This is the longer of two jaws that clamp a robot arm onto its foot. Heights are from the table, radii from the arm's axis, angles from the front, positive to the right.

- Room: radius 46, heights 39 to 78.
- Hinge: 6 mm pin at radius 39, -105 degrees, between ears at heights 47 and 70; it opens 7 degrees. The ears belong to the arm's locating wall, heights 39.2 to 78, whose flat face looks toward 15 degrees and lies 13.3 behind the axis.
- Fixed block: neck radius 29.6, head radius 32, with a 45-degree underside that meets the rim at height 69.5.
- The arm's collar, radius 32, stands on the head; its top is at 75, with a groove of radius 29.2 above. Closing must draw collar and head together.
- The other jaw meets this one at 80 degrees. Between heights 49.9 and 67.9 its tongue, radius 38.3 to 46, reaches back to 69 degrees, to take a link from the lever.
- A lever, heights 49.9 to 67.9, turns on a 3 mm pin at radius 37.6, 55 degrees. It pulls 1.5 kN, stops at radius 34.1, and lies flush with its tip at -30 degrees, where a finger must get behind it.
- A lock screw enters the block at 50 degrees, height 42.

Splashes; 300 a year.

The jaw is an arc from the hinge to 79.7 degrees, milled from 6061 and painted. Its bore, radius 32.3, clears the head. A rib reaches in to radius 29.9 and is notched: the lower flank follows the head's 45-degree cone, the upper one lies flat on the collar at height 75. Pulled inward, it wedges the two together. The rib stops at -80 and 45 degrees, so that the jaw can swing off the head.

The knuckle is 22.6 mm high with a 6.05 mm reamed hole. Even with the full 1.5 kN on it, the two 3.6 mm walls see 1,500 / (2 x 3.6 x 22.6) = 9 MPa.

The lever's slot is 18.6 mm high, with its floor at radius 34.1 as the stop. Past -20 degrees the floor runs out straight, which leaves room for a finger behind the tip. The lever's pin is pressed in from below and held on both sides of the slot. An M3 thread takes the lock screw, at 48 degrees in place of the brief's 50. At 50 it would pass the seat of the lever's pin with only 37.6 x sin 5° - 1.5 - 1.485 = 0.3 mm of wall, which the tap or the pin can break; 48 leaves 37.6 x sin 7° - 1.5 - 1.485 = 1.6 mm. The block's designer is asked to move its hole to 48 degrees too, at the same height: in a hole left at 50 the screw would stand 29.6 x sin 2° = 1 mm off centre, and wouldn't go in.

CAD program (CadQuery, mm):

```python
"""Long jaw."""

import math
import cadquery as cq

SEAM = 0.2  # gap on each side of a band or between two covers
DOWEL_PRESS = 0.03
FOOT_R = 46
FOOT_HIGH = 39
CLAMP_TOP, CLAMP_TURN = 78, 15  # the docking blocks lie turned by this angle
BLOCK_R = 32
BLOCK_FLAT = 13
BLOCK_CONE = 69.5
COLLAR_TOP = 75  # stands on the block's head; the jaws' lips lie in the groove above it
JAW_BORE, JAW_NOTCH, RIB_R, RIB_LEAD, RIB_RUNS_OUT = 32.3, 32.5, 29.9, 1.5, 6.2  # each jaw's rib is notched like a V-band, and draws collar and head together
RIB_ENDS = (-80, 45)
JAW_PIVOT = 39
JAW_PIVOTS = (-105, 135)
JAW_SPLIT = 80
KNUCKLE_Z, PIVOT_PIN, JAW_SWING = (47, 70), (6, 40), 7  # each jaw's knuckle lies between two ears of the locating wall; how far the jaws open
ADJUSTER_GAP = 0.3
SLOT_Z, SLOT_FLOOR, SLOT_RUNS_OUT = (49.6, 68.2), 34.1, -20
LEVER_PIN = (37.6, 55)
CLAMP_PIN = 3
LOCK_SCREW_D, LOCK_SCREW_ANGLE, LOCK_SCREW_Z = 3, 48, 42  # the angle leaves 1.6 of wall to the lever pin's seat


def polar(r, angle, at=(0, 0)):
    return (at[0] + r * math.cos(math.radians(angle)), at[1] + r * math.sin(math.radians(angle)))


def front(r, angle):
    """A point of the base, at an angle from the front toward the right."""
    return polar(r, angle - 90)


def level(z):
    return cq.Workplane("XY", origin=(0, 0, z))


def turned(*corners):
    """A turned piece: corners (radius, z) of its half section."""
    return cq.Workplane("XZ").polyline(corners).close().revolve(360, (0, 0, 0), (0, 1, 0))


def bow(z, high, inside, outside, start, end):
    """A part of a ring in the base's plan, between two angles."""
    middle = (start + end) / 2
    return (
        level(z)
        .moveTo(*front(inside, start))
        .threePointArc(front(inside, middle), front(inside, end))
        .lineTo(*front(outside, end))
        .threePointArc(front(outside, middle), front(outside, start))
        .close()
        .extrude(high)
    )


JAW_FOOT, JAW_TOP = FOOT_HIGH + 0.4, CLAMP_TOP - 0.3
JAW_HIGH = JAW_TOP - JAW_FOOT
WALL_FACE = BLOCK_FLAT + ADJUSTER_GAP
KNUCKLE_AT = front(JAW_PIVOT, JAW_PIVOTS[1] - CLAMP_TURN)  # on the dock; the other lies across from it

# An arc from its knuckle to the split; above and below the knuckle it ends so far from the ears that it can swing.
pivot, split = JAW_PIVOTS[0], JAW_SPLIT - 0.3
gap, mouth = (FOOT_R - KNUCKLE_AT[0]) * math.radians(JAW_SWING), RIB_R - 1

# the rib, where the jaw swings clear of the block's head
rib = bow(JAW_FOOT, JAW_HIGH, RIB_R, JAW_BORE + 1, *RIB_ENDS).cut(
    level(JAW_FOOT)
    .pushPoints([front(JAW_BORE - RIB_RUNS_OUT, a) for a in RIB_ENDS])
    .circle(RIB_RUNS_OUT + 0.01)
    .extrude(JAW_HIGH)
)
wall_room = (
    level(JAW_FOOT)
    .transformed(rotate=(0, 0, CLAMP_TURN))
    .center(0, WALL_FACE - gap + FOOT_R / 2)
    .rect(3 * FOOT_R, FOOT_R)
    .extrude(JAW_HIGH)
)
notch = turned(
    (mouth, BLOCK_CONE + mouth - BLOCK_R),
    (JAW_NOTCH, BLOCK_CONE + JAW_NOTCH - BLOCK_R),
    (JAW_NOTCH, COLLAR_TOP),
    (mouth, COLLAR_TOP),
)
lead = turned((mouth, JAW_FOOT), (RIB_R + RIB_LEAD, JAW_FOOT), (mouth, JAW_FOOT + RIB_LEAD + 1))

knuckle_foot = KNUCKLE_Z[0] + SEAM
knuckle_high = KNUCKLE_Z[1] - KNUCKLE_Z[0] - 2 * SEAM
knuckle = (
    level(knuckle_foot)
    .center(*front(JAW_PIVOT, pivot))
    .circle(JAW_PIVOT - JAW_BORE - 0.05)
    .extrude(knuckle_high)
)

long_jaw = (
    rib.union(bow(JAW_FOOT, JAW_HIGH, JAW_BORE, FOOT_R, pivot, split))
    .cut(wall_room)
    .cut(notch)
    .cut(lead)
    .union(bow(knuckle_foot, knuckle_high, JAW_BORE, FOOT_R, pivot, split).union(knuckle))
)

# the lever's slot, which runs out as a finger recess
slot_high = SLOT_Z[1] - SLOT_Z[0]
recess = (
    level(SLOT_Z[0])
    .transformed(rotate=(0, 0, SLOT_RUNS_OUT))
    .center(-FOOT_R / 2, -SLOT_FLOOR - 10)
    .rect(FOOT_R, 20)
    .extrude(slot_high)
)
long_jaw = long_jaw.cut(
    bow(SLOT_Z[0], slot_high, SLOT_FLOOR, SLOT_FLOOR + 20, SLOT_RUNS_OUT, JAW_SPLIT + 5)
).cut(recess)

pivot_hole = (
    level(JAW_FOOT)
    .center(*front(JAW_PIVOT, pivot))
    .circle((PIVOT_PIN[0] + 0.05) / 2)
    .extrude(JAW_HIGH)
)

seat_r, seat_depth = (CLAMP_PIN - DOWEL_PRESS) / 2, 34 + 0.8
lever_pin_seat = (
    cq.Workplane("XZ", origin=(*front(*LEVER_PIN), JAW_FOOT))
    .polyline([
        (0, -0.1),
        (seat_r, -0.1),
        (seat_r, seat_depth),
        (0, seat_depth + seat_r * math.tan(math.radians(31))),
    ])
    .close()
    .revolve(360, (0, 0, 0), (0, 1, 0))
)

lock_hole = (
    cq.Workplane(cq.Plane(
        origin=(*front(JAW_BORE - 0.1, LOCK_SCREW_ANGLE), LOCK_SCREW_Z),
        xDir=(0, 0, 1),
        normal=(*front(1, LOCK_SCREW_ANGLE), 0),
    ))
    .circle(LOCK_SCREW_D / 2)
    .extrude(FOOT_R - JAW_BORE + 0.2)
)

long_jaw = long_jaw.cut(pivot_hole).cut(lever_pin_seat).cut(lock_hole)

result = long_jaw
```
